The saw's carriage slides along a welded bridge of two box beams. On the outer side of each beam it needs a straight track for its side pads. That is the part: 12 a year.

Datum: the middle of the beam's outer face, which is 6,000 mm long and 600 mm high, with 22 mm corner radii. The pads are acetal, 180 mm long and 50 mm high, centred 250 mm below the datum. They sweep 2,478 mm to either side, wipers included.

The carriage's wall is 35 mm from the beam's face, and a pad with its adjustment takes 20.5 mm of that. One pad presses with up to 23 kN if the saw's disc jams, and runs at 13.5 m/min, oiled, with slurry about. The beam isn't straight enough for the pads to run on directly.

What is left for the track is 35 − 20.5 = 14.5 mm. I start from 15 × 50 mm S355 flat and take 0.5 mm off by grinding. The grinding comes after the strip is welded to the beam, because the welds would pull a finished strip out of line. But 0.5 mm can't take out the beam's own bow, which may be several millimetres over its length. So before welding, the strip is set to a straight line, on steel shims at most 150 mm apart wherever the beam falls away; a pad then always has one under it.

The strip is as high as the pads. Centred 250 mm down, its lower edge is 25 mm above the beam's underside, just clear of the corner radius. At 5,800 mm it runs 422 mm past the pads' sweep at each end.

At worst the pad presses with 23,000 / (180 × 50) = 2.6 MPa. Plain structural steel is therefore hard enough against acetal, and it welds without preheating. The running face stays bare.

The model, in FreeCAD:

```python
"""Side way. Origin on the beam's outer face, 250 mm below the brief's datum; x runs along the beam, y outward, z up."""

import FreeCAD as App
import Part
from FreeCAD import Vector

FLAT_WAY_BAR = dict(type="rect", w=80, h=15)
SIDE_WAY_BAR = dict(type="rect", w=15, h=50)
WAY_STOCK = 0.5
WAY_LENGTH = 5800
WAY_T = FLAT_WAY_BAR["h"] - WAY_STOCK

result = Part.makeBox(
    WAY_LENGTH, WAY_T, SIDE_WAY_BAR["h"],
    Vector(-WAY_LENGTH / 2, 0, -SIDE_WAY_BAR["h"] / 2),
)
Part.show(result)
```
